A satellite receiver with a compass stands above a drone on a 24 mm post, and this part joins the two and closes the bottom of their round cap, which is 68 mm wide inside at its mouth and is held by three 2.2 mm tapping screws at 29 mm radius. Measured up from the post's shoulder, a 12 mm threaded spigot with a flat 5 mm from its axis ends at 11 mm and takes a nut 18 mm across and 6 mm high, while the receiver has three evenly spaced holes at 20 mm radius, one of them on the side of the flat, a socket reaching 2.5 mm below its board and parts that end 5 mm above the board's underside, under a cap with 20 mm of inside height over those parts. The compass must keep its heading, the place is wet, and 150 are needed a year.

The board's height is boxed in. The spigot ends at 11 mm and the socket hangs 2.5 mm, so the board must stand above 13.5 mm. With 5 mm of board and parts under a 20 mm ceiling, it must stay below 15 mm. I put it at 14 mm on three pillars, 5.4 mm across, with pilot holes 7 mm deep for tapping screws.

The floor is a disc 66.8 mm across and 4 mm thick, which leaves 0.6 mm all round inside the cap. Left empty, that gap would let in spray from below, so once the cap is screwed on, I have the gap and the three recesses over the screw heads filled with neutral-cure silicone, which gives off no acid to corrode the receiver. The price is that it must be cut out before the cap can come off again. Its centre hole has a flat to match the spigot, with 0.3 mm of play a side. The play alone would let the base turn 5.6° either way about a centred spigot, and up to 12.5° when pushed aside. So the base must be pressed flat against flat while the nut is tightened, and the nut, set with varnish, then keeps the compass on its heading. The play and the flat would also leave water a way up past the nut, so the base is bedded on the post's shoulder in a ring of the same silicone before the nut goes on. Three holes from below are recessed 2 mm to sink the heads of the cap's screws.

Printed PA12 suits it: pillars, recesses and flat come in one piece without tooling, and the plastic does not disturb the compass.

CAD program (FreeCAD, mm):

```python
"""Puck base."""

import math
import FreeCAD as App
import Part
from FreeCAD import Vector

PRINT_PLAY = 0.3  # a side, round what goes into a printed piece
WALL = 2
POST_D = 24
POST_THREAD = 12
POST_FLAT = 5
PUCK_R = 36
PUCK_FLOOR = 4
PUCK_SCREW_R, GNSS_SCREW_R, GNSS_Z = 29, 20, 14


def polar(radius, angle):
    return radius * math.cos(math.radians(angle)), radius * math.sin(math.radians(angle))


def ring_of(radius, count, first=0):
    return [polar(radius, first + 360 * i / count) for i in range(count)]


def blind(d, depth, top):
    return Part.makeCylinder(d / 2, depth, top - Vector(0, 0, depth))


def post_hole():
    """The hole for a spigot of the post, with its flat."""
    hole = Part.makeCylinder(POST_THREAD / 2 + PRINT_PLAY, 2 * PUCK_FLOOR, Vector(0, 0, -PUCK_FLOOR))
    flat = Part.makeBox(POST_D, POST_D, 4 * PUCK_FLOOR,
                        Vector(-POST_D / 2, -POST_FLAT - PRINT_PLAY - POST_D, -2 * PUCK_FLOOR))
    return hole.cut(flat)


base = Part.makeCylinder(PUCK_R - WALL - 0.6, PUCK_FLOOR)  # the gap to the cap is filled with silicone, as are the screw recesses
posts = [Part.makeCylinder(2.7, GNSS_Z, Vector(x, y, 0)) for x, y in ring_of(GNSS_SCREW_R, 3, -90)]
base = base.multiFuse(posts).removeSplitter()

for x, y in ring_of(GNSS_SCREW_R, 3, -90):
    base = base.cut(blind(1.7, 7, Vector(x, y, GNSS_Z)))
base = base.cut(post_hole())
for x, y in ring_of(PUCK_SCREW_R, 3, 90):
    base = base.cut(Part.makeCylinder(1.25, PUCK_FLOOR + 2, Vector(x, y, -1)))
    base = base.cut(Part.makeCylinder(2.5, 2 + 1, Vector(x, y, -1)))

result = base
Part.show(result)
```
